Needed: the right-hand bearing cheek for a drone's tilting camera, 50,000 a year. Take the tilt axis as x, through the origin, with z up and the nose toward −y.

The camera head has a hollow 6 mm trunnion that reaches from its side to x = −13.6; the collar round it ends at x = −11.8. The head turns 90°, slowly. A flat cable, 2.5 × 0.3 mm, and three 0.4 mm wires come out of the trunnion and must go up through the plate above. Their plugs are already on and won't pass the trunnion hole.

That plate is 1.1 mm thick with its underside at z = 14.8. It has a notch for the leads from y = 2 to 9, open to the side from x = −12 outward, and two 2 mm holes at (−15, 18) and (−10.5, 18) for 1.7 × 5 mm screws from above. The bay's wall is at x = −18.6. The head weighs under 10 g, so a knock brings 0.7 N. Outdoors, 0 to 40 °C.

The leads decide the shape. Their plugs won't go through the bore, so a slit runs from the rim down to it, narrowing from 1.5 to 1.2 mm. The flat cable goes in edgewise and the wires follow. The cheek is hollow, with 1.05 mm walls and an open top, so the leads climb inside it, out of sight and clear of the turning head.

The bore is 6.25 mm, an easy running fit on the trunnion for slow turning under less than 1 N. ABS is good enough as a bearing there, and it moulds to a clean visible face. A slide forms the bore.

Two tongues on the top edge rise 1.1 mm into the plate's notch with 0.05 mm of play at each end. They locate the cheek and close the notch behind the leads. An ear at the back, 3.9 mm deep, takes both screws. That is all the thread a 5 mm screw has left under the 1.1 mm plate.

The model, in CadQuery:

```python
"""Camera cheek."""

from math import radians, tan
import cadquery as cq

WALL = 1.05
DRAFT = 1
RIB_DRAFT = tan(radians(0.6))
PILOT_D = 1.35
CHEEK_IN, CHEEK_OUT, CHEEK_R, CHEEK_BACK = 12, 17.4, 8.5, 15
BRACKET_Z, BRACKET_T = 14.8, 1.1
TRUNNION_D = 6
SLIT_W, NOTCH_YS = 1.2, (2, 9)
CHEEK_SCREWS = [(-15, 18), (-10.5, 18)]


def rect(x0, x1, y0, y1, r, z):
    """A rounded rectangle between the given sides, at height z."""
    sketch = cq.Sketch().rect(x1 - x0, y1 - y0).vertices().fillet(r)
    return cq.Workplane("XY", origin=((x0 + x1) / 2, (y0 + y1) / 2, z)).placeSketch(sketch)


def cheek(inset=0.0):
    """The left cheek: round about the axis, with an arm that runs back and up into the nose."""
    top = BRACKET_Z + 3 * inset
    side = (
        cq.Workplane("YZ")
        .polyline([(-CHEEK_R - 0.3, top), (-CHEEK_R + 0.1, -CHEEK_R - 2), (CHEEK_BACK - 1.5, -5), (CHEEK_BACK, top)])
        .close()
    )
    front = (
        cq.Workplane("XZ")
        .polyline([(-CHEEK_OUT, top), (-CHEEK_OUT + 0.3, -12), (-CHEEK_IN - 0.3, -12), (-CHEEK_IN, top)])
        .close()
    )
    if inset:
        side = side.offset2D(-inset)
        front = front.offset2D(-inset)
    body = (
        side.extrude(-30)
        .edges("|X and <Z").fillet(CHEEK_R - inset)
        .edges("|X").edges(cq.selectors.NearestToPointSelector((-15, CHEEK_BACK - 1.5, -5))).fillet(4 - inset)
        .intersect(front.extrude(30, both=True))
    )
    if not inset:
        body = body.faces("<X").edges("not >Z").fillet(0.8)
    return body


def trunnion_bore():
    return cq.Workplane("YZ", origin=(-CHEEK_IN - 2, 0, 0)).circle((TRUNNION_D + 0.25) / 2).extrude(3)


def cheek_slit():
    """From the rim down to the bore: the camera's flat cable is laid in edgewise, with the servo's wires."""
    low = SLIT_W / 2
    high = low + BRACKET_Z * RIB_DRAFT
    return (
        cq.Workplane("YZ", origin=(-CHEEK_IN - 2, 0, 0))
        .polyline([(-low, 0), (low, 0), (high, BRACKET_Z), (-high, BRACKET_Z)])
        .close()
        .extrude(2.5)
    )


def make_camera_cheek():
    # tongues, screw ear and slit
    tongue = rect(
        -CHEEK_OUT + 0.1, -CHEEK_IN - 0.05, NOTCH_YS[0] + 0.05, NOTCH_YS[1] - 0.05, 0.4, BRACKET_Z
    ).extrude(BRACKET_T)
    ear = rect(
        -CHEEK_OUT + 0.2, CHEEK_SCREWS[1][0] + 2, CHEEK_BACK - 0.8, CHEEK_SCREWS[0][1] + 2, 1, BRACKET_Z
    ).extrude(-3.9, taper=DRAFT)
    pilots = cq.Workplane("XY").pushPoints(CHEEK_SCREWS).circle(PILOT_D / 2).extrude(BRACKET_Z)
    return (
        cheek()
        .union(tongue)
        .union(ear)
        .cut(cheek(WALL))
        .cut(trunnion_bore())
        .cut(cheek_slit())
        .cut(pilots)
    )


result = make_camera_cheek()
```
